Datum: the rod's inner end.
- Carries the force of an air cylinder's piston out to the tooling: 1,257 N push, 1,056 N pull.
- Inner end: sits in a 16 mm socket, 22 mm deep. An M8 screw enters 16 mm. A 13.5 x 1.5 mm O-ring must seal in the socket.
- Slides 25 mm through a 16 mm bronze bush and a lip seal with wiper. The cap's outer face lies at 69 mm when retracted.
- Outer end: a coupling tapped M14 x 1.5, 15 mm deep, plus an 8 mm lock nut tightened to 30 Nm. The rod must be held against that torque.
- The tip may lie up to 125 mm out.
- Dusty air, two million double strokes.
- Make 30,000 a year.

A sliding seal and dust need a hard, smooth surface, so the rod is C45 bar, turned, ground, hard chromed and polished. It is ground to 15.92 mm to leave room for the chrome.

The O-ring groove starts 4 mm from the inner end and has a 13.6 mm floor, which squeezes the ring by 20 percent in the socket. With the M8 hole inside it, this is the smallest section. The push adds 1,257 / 95 = 13 N/mm² there to the screw's clamping stress. The M8 thread is 19 mm deep, 3 mm more than the screw needs.

Four flats, 14 mm across, hold the rod against the 30 Nm. They start at 71 mm, so a spanner reaches them even when retracted. A taper down to a 15.2 mm neck leads the seal onto the rod.

The M14 end is 30 mm long. It runs out on a 13 mm shank and leaves room for the coupling and nut. Overall length is 107 mm.

CAD program (build123d, mm):

```python
"""Piston rod."""

from math import radians, tan
from build123d import *

M8 = 8
M8_CORE = 6.8
DRILL_CONE = tan(radians(31)) / 2  # length of a 118 degree point, in diameters
ROD_GROOVE_W = 2
ROD_GROOVE_D = 13.6
CAP_T = 27
REAR_BOSS_H = 4
SPIGOT_H = 6
BARREL_L = 55
BUFFER_T = 2
ROD_SEAT_Z = 18
ROD_D, ROD_OUT, ROD_EDGE = 16, 51, 0.4
ROD_GROUND_D = ROD_D - 0.08  # f8 once it is chromed
ROD_M = 14
ROD_END = 30
TIP_EDGE = 1
ROD_RELIEF_D, ROD_RELIEF = 13, 2.5  # the thread runs out on a plain shank at its pitch diameter
NECK_D = 15.2
NECK_LEAD = 1.2
FLATS_AF = 14
FLATS_L = 6
ROD_RING_Z, ROD_TAP, ROD_DRILL = 4, 19, 23
BARREL_AT = REAR_BOSS_H + CAP_T
FRONT_AT = BARREL_AT + BARREL_L
PISTON_AT = BARREL_AT + SPIGOT_H + BUFFER_T
ROD_AT = PISTON_AT + ROD_SEAT_Z
TIP_AT = FRONT_AT + CAP_T + ROD_OUT
ROD_L = TIP_AT - ROD_AT
ROD_SHOULDER = ROD_L - ROD_END


def turned(*points):
    """A solid of revolution about z, from (diameter, z) points."""
    with BuildPart() as solid:
        with BuildSketch(Plane.XZ):
            Polygon(*[(d / 2, z) for d, z in points], align=None)
        revolve(axis=Axis.Z)
    return solid.part


def drilled(*steps, point=DRILL_CONE):
    """A stepped blind hole toward -z, from (diameter, depth) steps; the last ends in the drill's point."""
    points, top = [(0, 0)], 0
    for d, depth in steps:
        points += [(d, -top), (d, -depth)]
        top = depth
    return turned(*points, (0, -top - d * point))


def groove(rim, root, z, width):
    return [(rim, z), (root, z), (root, z + width), (rim, z + width)]


ROD_FOOT = [(ROD_GROUND_D - 2 * ROD_EDGE, 0), (ROD_GROUND_D, ROD_EDGE)]
ROD_NECK = [(ROD_GROUND_D, ROD_SHOULDER - FLATS_L - NECK_LEAD), (NECK_D, ROD_SHOULDER - FLATS_L),
            (NECK_D, ROD_SHOULDER - ROD_EDGE), (NECK_D - 2 * ROD_EDGE, ROD_SHOULDER)]
ROD_UNDERCUT = [(ROD_RELIEF_D, ROD_SHOULDER), (ROD_RELIEF_D, ROD_SHOULDER + ROD_RELIEF), (ROD_M, ROD_SHOULDER + ROD_RELIEF + (ROD_M - ROD_RELIEF_D) / 2)]
ROD_TIP = [(ROD_M, ROD_L - TIP_EDGE), (ROD_M - 2 * TIP_EDGE, ROD_L)]

with BuildPart() as rod:
    add(turned((0, 0), *ROD_FOOT, *groove(ROD_GROUND_D, ROD_GROOVE_D, ROD_RING_Z, ROD_GROOVE_W), *ROD_NECK,
               *ROD_UNDERCUT, *ROD_TIP, (0, ROD_L)))
    with BuildSketch(Plane.XY.offset(ROD_SHOULDER)):  # four spanner flats
        Circle(ROD_D)
        Rectangle(FLATS_AF, FLATS_AF, mode=Mode.SUBTRACT)
    extrude(amount=-FLATS_L, mode=Mode.SUBTRACT)
    with Locations(Rot(180, 0, 0)):
        add(drilled((M8, ROD_TAP), (M8_CORE, ROD_DRILL)), mode=Mode.SUBTRACT)

result = rod.part
```
